- Keeps one lobe of a cloth filter bag upright inside a pool cleaner, so that it does not collapse when the pump stops.
- Datum: the floor of two blind sockets in the lid, 260.4 mm apart and 18 mm deep. They stand in bosses 9.4 mm across and will be bored 0.2 mm over whatever enters them.
- The lobe is 305 mm long and 21 mm wide inside; its top must be held 128 mm above the datum.
- The bag is pulled off by hand over this part at each cleaning. Allow for 20 N sideways at the top.
- It must stay in the sockets when the bag comes off, and must not cut the cloth.
- Always wet, chlorinated; 8,000 a year.

One bent wire is enough: two legs and a bar across the top. The sideways push decides its thickness. Each leg takes 10 N at 108 mm above its socket, 1,080 N mm. Wire of 4 mm has a section modulus of 6.3 mm³ and sees 172 MPa; 3 mm wire would see over 400 MPa, more than soft 316 bears.

316 suits the chlorinated water, and round wire has no edge to cut the cloth. The top corners are bent to a 20 mm radius, so that they do not poke through the bag.

In place, the legs stand 260 mm apart, 0.4 mm closer than the sockets. They are bent to lean 3° inward when free, so they must be spread to enter, and then press on the sockets' inner walls. That holds the hoop without a screw or a clip. The middle of the top bar lies 126 mm above the socket floor, which brings its upper side to 128 mm.

The model, in CadQuery:

```python
"""Bag hoop."""

import cadquery as cq

RIM_Z = 20
HOOP_X = 130
HOOP_Z = 148
HOOP_D = 4
HOOP_R = 20
HOOP_FOOT_Z = RIM_Z + 2
HOOP_H = HOOP_Z - HOOP_FOOT_Z


def make_bag_hoop():
    """Holds one lobe of the bag up. Drawn in place, with its legs sprung parallel; free, each leans 3 degrees inward."""
    path = (
        cq.Workplane("XZ")
        .moveTo(-HOOP_X, 0)
        .lineTo(-HOOP_X, HOOP_H - HOOP_R)
        .tangentArcPoint((-HOOP_X + HOOP_R, HOOP_H), relative=False)
        .lineTo(HOOP_X - HOOP_R, HOOP_H)
        .tangentArcPoint((HOOP_X, HOOP_H - HOOP_R), relative=False)
        .lineTo(HOOP_X, 0)
    )
    return cq.Workplane("XY").moveTo(-HOOP_X, 0).circle(HOOP_D / 2).sweep(path)


result = make_bag_hoop()
```
